This fixed part guides the upright carriage of a hand-driven probe positioner over 12 mm; 300 are needed a year. Measure from its top end, its centre plane and its front running face. The carriage, 30 mm wide, has a 60 degree dovetail way for an 18 mm rail and, on the right seen from the front, a sprung brass gib, with cheeks reaching 3.3 mm back. A knob drives it down by an M6 screw, in a nut in the roof; the screw's axis is 1 mm in front of the running face, and its tip comes 11 mm down. Its lug, 6.4 mm wide, reaches 6.4 mm back and presses springs 6.5 mm across, on an axis 3.4 mm back. At the bottom of travel the lug's underside is 14.5 mm down and the springs are 8.8 mm long, at 18 N. A 2 mm stop screw, 5.9 mm left of centre seen from the front and 1.0 mm deep, travels from 7 to 19.3 mm down. A roof sits on the top end with two M2 screws, 10.5 mm either side and 7.75 mm back, and its rib touches a plane 12 mm back. A base passes 25.3 mm down. The carriage is anodised aluminium.

The rail must stay straight and not gall against anodised aluminium, so the bed is milled from C45 and blackened. Rail, spring channel and stop slot are cut in one set-up, which keeps them parallel.

The bed is 24.3 mm long and clears the base by 1 mm. The rail is 3.5 mm high, 0.2 mm more than the cheeks, and narrows over its first 1.2 mm so that the carriage slides on from the top.

The channel, 7 mm wide and 6.8 mm deep, ends 23.3 mm down, where the springs need their seat. Open at the top, it also clears the M6 screw, which reaches 2 mm back. Its corners are relieved, so that they meet a flat. The wall left there is 1.0 mm thick; as a cantilever it sees 18 × 3.4 / (7 × 1² / 6) = 52 MPa, which C45 bears easily.

Behind the rail the bed is 8.5 mm thick. That reaches the roof's rib and puts the M2 threads, 4.2 mm deep, in the middle of the end face. The stop slot is closed at both ends.

The model, in CadQuery:

```python
"""Z bed, lying on its back: x runs down from its top end, y to the right of its centre plane seen from the front, and z forward from its front running face."""

from math import radians, tan
import cadquery as cq

GAP = 0.2  # between faces that only pass each other
LEAD_IN = 0.3
PITCH = {1.6: 0.35, 2: 0.4, 2.5: 0.45}
M2_THREAD = 4.2
STROKE = 12
OVERRUN = 0.3  # the knob meets its nut first, so the screw's thrust never reaches the slide's stop
SLIDE_W = 30
DOVETAIL_ANGLE = 60
FLANK = tan(radians(90 - DOVETAIL_ANGLE))
RAIL_W, RAIL_H, RAIL_LAND = 18, 3.5, 0.2
RAMP_L = 1.2  # a rail's lead-in for its way and its gib
Z_BED_T = 8.5
Z_BED_L = 24.3
Z_CHANNEL_L = 23.3
CHANNEL_W = 7
CHANNEL_UNDER = 3.4
CORNER_R = 1.6
SPRING_AXIS = -3.4
STOP_X, STOP_Y, STOP_DEPTH, STOP_D = 7, -5.9, 1.2, 2  # a set screw runs in a closed slot, clear of its floor; undone, it frees the carriage
WALL_SCREWS = [(y, -RAIL_H - Z_BED_T / 2) for y in (-10.5, 10.5)]


def rail_section(width):
    """A male dovetail (y, z), with a land on each edge."""
    half = width / 2
    side = [(half - RAIL_H * FLANK, -RAIL_H), (half - RAIL_LAND, -RAIL_LAND / FLANK), (half - RAIL_LAND, 0)]
    return side + [(-y, z) for y, z in reversed(side)]


slab = (
    cq.Workplane("XY", origin=(0, 0, -RAIL_H - Z_BED_T))
    .box(Z_BED_L, SLIDE_W, Z_BED_T, centered=(False, True, False))
)

# A male dovetail along x, with a lead-in at its nose.
nose = (
    cq.Workplane("YZ")
    .polyline(rail_section(RAIL_W - 2 * LEAD_IN)).close()
    .workplane(offset=RAMP_L)
    .polyline(rail_section(RAIL_W)).close()
    .loft(ruled=True)
)
rail = (
    cq.Workplane("YZ", origin=(RAMP_L, 0, 0))
    .polyline(rail_section(RAIL_W)).close()
    .extrude(Z_BED_L - RAMP_L)
)

# A spring's channel along x; its end is relieved, so that the spring seats on a flat.
relief = Z_CHANNEL_L - CORNER_R
channel_depth = CHANNEL_UNDER - SPRING_AXIS
channel = (
    cq.Workplane("XY")
    .center(relief / 2, 0)
    .rect(relief, CHANNEL_W)
    .extrude(-channel_depth)
)
channel_end = (
    cq.Workplane("XY")
    .center(relief, 0)
    .slot2D(CHANNEL_W + 2 * CORNER_R, 2 * CORNER_R, 90)
    .extrude(-channel_depth)
)

stop_l = STROKE + OVERRUN
stop_slot = (
    cq.Workplane("XY")
    .center(STOP_X + stop_l / 2, STOP_Y)
    .slot2D(stop_l + STOP_D, STOP_D + GAP)
    .extrude(-STOP_DEPTH)
)

threads = cq.Workplane("YZ").pushPoints(WALL_SCREWS).circle(2 / 2).extrude(M2_THREAD)
tap_drills = (
    cq.Workplane("YZ")
    .pushPoints(WALL_SCREWS)
    .circle((2 - PITCH[2]) / 2)
    .extrude(M2_THREAD + 1.5 * PITCH[2])
)

result = (
    slab.union(nose)
    .union(rail)
    .cut(channel)
    .cut(channel_end)
    .cut(stop_slot)
    .cut(threads)
    .cut(tap_drills)
)
```
